- Job: the floor-level member on the operator's side, at the exit end of a glass furnace frame.
- Datum: x from the first column's centre, heights from the floor.
- Columns 60 x 60 stand on it at x 0 and 400, on height 160. A cross member 120 wide and 80 high butts against its inner side at x 0.
- Folded ribs hold the panels at x -70 and 505. Their feet are welded on top, at x -62 to -38 and 453 to 477.
- Levelling feet with M20x1.5 studs at x -85 and 950, up to 10 kN each.
- A 40 mm lifting bar passes through horizontally at x 165 and pulls up with 12.5 kN.
- A plinth panel lies on the outer face, 33 outside the column centres; its M6 screw is at x 485, height 105.
- Room: a bin track ends at x -197, and the next frame starts at x 1,300.
- Dry hall; 20 a year.

The sill joins columns, feet and lifting bar, so it needs flat faces on all sides and walls thick enough to tap. I take S235 hollow section 80 x 80 x 6, sawn to 1,440. It matches the cross member's height and runs from x -145 to 1,295, clear of the bin track and 5 short of the next frame.

Each foot stud is threaded through both the lower and the upper wall, so two threads 74 apart hold it upright. Both walls are tapped in one stroke, with a long tap on a synchronised spindle; otherwise their turns don't line up and the stud jams at the second wall. The lifting hole is 42, at mid-height, where bending stress is least. With the bar 165 from the column the moment is at most 12,500 x 165 = 2.1 kN m. The section left at the hole has a modulus of about 35.5 cm3, so the stress is about 58 N/mm2.

The foot at x 950 bends the sill harder. It stands 550 beyond the second column, so its 10 kN makes up to 10,000 x 550 = 5.5 kN m there. The whole section has a modulus of 37.3 cm3, so the stress is about 147 N/mm2. S235 yields at 235, 1.6 times as much, so the section holds.

The plinth screw needs only one M6 thread in the outer wall. Drilling comes before welding, paint after it.

The part in OpenSCAD (millimetres):

```openscad
// Exit sill. x runs from its sawn end, 145 before the first column's centre; z 0 is its mid-height, 120 over the floor; -y is the outer side.
// Names that end in _X hold places along the whole line, those in _Z heights over the floor.

$fn = 96;

SILL = [80, 80, 6];  // width, height, wall
SILL_Z = 120;
MAIN_SILL_X = [2250, 13330];
EXIT_SILL_X = [11890, MAIN_SILL_X[1]];
FEET_X = [146, 2110, 2356, 3805, 7450, 7926, 11950, 12985, 13620, 15434];
FOOT_THREAD = 20;
LIFTING_D = 42;
LIFTING_X = [2400, 4100, 7350, 12200];  // the main frame hangs from a spreader by four bars through its sills, beside the legs and columns
ENTRY_POST_X = [2460, 2625];
EXIT_POST_X = [11945, 12540];
PANEL_PITCH = 1325;
HOOD_SEAMS_X = [for (k = [0:4]) ENTRY_POST_X[1] + k * PANEL_PITCH];
LOADING_SEAMS_X = [780, 1630];
UNLOADING_SEAMS_X = [13745, 14950];
PLINTH_SCREW_D = 6;
PLINTH_SCREW_Z = 105;
PLINTH_SCREWS_X = [
    for (x = concat(LOADING_SEAMS_X, ENTRY_POST_X[0], [for (k = [1:3]) HOOD_SEAMS_X[k]], EXIT_POST_X[1], UNLOADING_SEAMS_X[0]))
        x - 20
];
eps = 0.01;

start = EXIT_SILL_X[0];
end = EXIT_SILL_X[1];

// Those of the stations that lie on the sill, from its start.
function on_sill(stations) = [for (x = stations) if (start < x && x < end) x - start];

module rounded_rectangle(width, height, r) {
    offset(r = r)
        square([width - 2 * r, height - 2 * r], center = true);
}

// A cold-formed hollow section along x.
module hollow_section(section, length) {
    width = section[0];
    height = section[1];
    wall = section[2];
    rotate([90, 0, 90])
        linear_extrude(height = length)
            difference() {
                rounded_rectangle(width, height, 2 * wall);
                rounded_rectangle(width - 2 * wall, height - 2 * wall, wall);
            }
}

// A hole up along z from the bottom face.
module drill_z(d, x, depth) {
    translate([x, 0, -SILL[1] / 2 - eps])
        cylinder(d = d, h = depth + 2 * eps);
}

// A hole along y from the front face.
module drill_y(d, x, z, depth) {
    translate([x, -SILL[0] / 2 - eps, z])
        rotate([-90, 0, 0])
            cylinder(d = d, h = depth + 2 * eps);
}

difference() {
    hollow_section(SILL, end - start);
    for (x = on_sill(FEET_X))
        drill_z(FOOT_THREAD, x, SILL[1]);
    for (x = on_sill(LIFTING_X))
        drill_y(LIFTING_D, x, 0, SILL[0]);
    for (x = on_sill(PLINTH_SCREWS_X))
        drill_y(PLINTH_SCREW_D, x, PLINTH_SCREW_Z - SILL_Z, SILL[2]);
}
```
